In a warehouse robot's lift, this gear turns a hollow screw and passes the screw's thrust, up to 9.6 kN, down into a bearing. Heights count from the top of the bearing's inner ring, which has an 80 mm bore and ten holes for M5 screws from below on a 97 mm circle. The fixed outer ring begins at 124 mm diameter, level with the inner one. The screw's foot is 112 mm across and 10 thick, with nine M5 threads and one 5 mm dowel hole on the same circle, and the nut above comes down to 15.5 mm. A 24-tooth pinion, module 2 and 20°, stands 120 mm from the axis with its teeth from 0 to 14 mm, and must turn the screw at a quarter of its speed with up to 17 N m. A camera needs 72 mm clear along the axis. 300 a year.

A quarter of the pinion's speed means 96 teeth, which also gives the 120 mm between the axes. I turn the blank from 42CrMo4 and hob it. The teeth are 12 mm wide, from 1 to 13 mm, so the pinion overlaps them by 1 mm at each side.

Height decides the middle. The screw's foot is 10 mm thick and the nut comes down to 15.5, so the web beneath the foot is 5 mm, and 0.5 mm remains. The foot sits in a recess 8 mm deep, which centres it. A 3 mm spigot centres the gear in the bearing's bore. Thrust goes straight through the web, at about 2 MPa.

Beyond 116 mm diameter the underside is raised by 1 mm, so it can't rub on the fixed outer ring. Nine holes take the M5 screws; the tenth holds a dowel that sets the angle between screw and gear. The 72 mm bore keeps the camera's view open.

CAD program (CadQuery, mm):

```python
"""Lift gear."""

import math
import cadquery as cq

SCREW_FOOT = 112
THROAT = 72
GEAR_DOWEL = 5
FOOT_BEARING = dict(bore=80, od=165, width=22, race=124, inner=97, outer=148, holes=10, thread=5)
LIFT_GEAR_H = 13
LIFT_GEAR_WEB = 5
MODULE = 2
BACKLASH = 0.15
LIFT_TEETH = (96, 24)
CLEAR = {3: 3.4, 4: 4.5, 5: 5.5, 6: 6.6, 8: 9, 12: 13.5}  # clearance holes


def ring(circle, count, start=0, centre=(0, 0)):
    """Points evenly spaced on a bolt circle."""
    angles = [math.radians(start + 360 * k / count) for k in range(count)]
    return [(centre[0] + circle / 2 * math.cos(a), centre[1] + circle / 2 * math.sin(a)) for a in angles]


def toothed(teeth):
    """Involute spur gear of 20 degrees, a tooth on +x."""
    pressure, pitch = math.radians(20), MODULE * teeth / 2
    base, root, tip = pitch * math.cos(pressure), pitch - 1.25 * MODULE, pitch + MODULE

    def half_tooth(r):
        a = math.acos(min(base / r, 1))
        return (math.pi * MODULE / 2 - BACKLASH) / (2 * pitch) + math.tan(pressure) - pressure - math.tan(a) + a

    def polar(r, a):
        return (r * math.cos(a), r * math.sin(a))

    step = 2 * math.pi / teeth
    middle = root + (tip - root) * 0.4
    outline = cq.Workplane("XY").moveTo(*polar(root, -half_tooth(root)))
    for a in [k * step for k in range(teeth)]:
        outline = (
            outline.threePointArc(polar(middle, a - half_tooth(middle)), polar(tip, a - half_tooth(tip)))
            .lineTo(*polar(tip, a + half_tooth(tip)))
            .threePointArc(polar(middle, a + half_tooth(middle)), polar(root, a + half_tooth(root)))
            .lineTo(*polar(root, a + step - half_tooth(root)))
        )
    return outline.close()


FOOT_INNER_HOLES = ring(FOOT_BEARING["inner"], FOOT_BEARING["holes"])
FOOT_DOWELS, FOOT_SCREWS = FOOT_INNER_HOLES[:1], FOOT_INNER_HOLES[1:]  # a dowel clocks bearing, gear and screw
FOOT_SPIGOT = FOOT_BEARING["bore"] / 2 - 0.02
LIFT_GEAR_UNDER = [(FOOT_SPIGOT - 0.6, -3), (FOOT_SPIGOT, -2.4), (FOOT_SPIGOT, 0), (57, 0), (58, 1)]
LIFT_GEAR_SEAT = [
    (SCREW_FOOT / 2 + 0.6, LIFT_GEAR_H),
    (SCREW_FOOT / 2 + 0.015, LIFT_GEAR_H - 0.6),
    (SCREW_FOOT / 2 + 0.015, LIFT_GEAR_WEB),
    (THROAT / 2, LIFT_GEAR_WEB),
    (THROAT / 2, -3),
]

rim = toothed(LIFT_TEETH[0]).moveTo(0, 0).circle(75).extrude(LIFT_GEAR_H - 1).translate((0, 0, 1))

gear = (
    cq.Workplane("XZ")
    .polyline([*LIFT_GEAR_UNDER, (80, 1), (80, LIFT_GEAR_H), *LIFT_GEAR_SEAT])
    .close()
    .revolve(360, (0, 0), (0, 1))
    .union(rim)
    .copyWorkplane(cq.Workplane("XY", origin=(0, 0, LIFT_GEAR_H)))
    .pushPoints(FOOT_SCREWS)
    .hole(CLEAR[5])
    .pushPoints(FOOT_DOWELS)
    .hole(GEAR_DOWEL)
)

result = gear
```
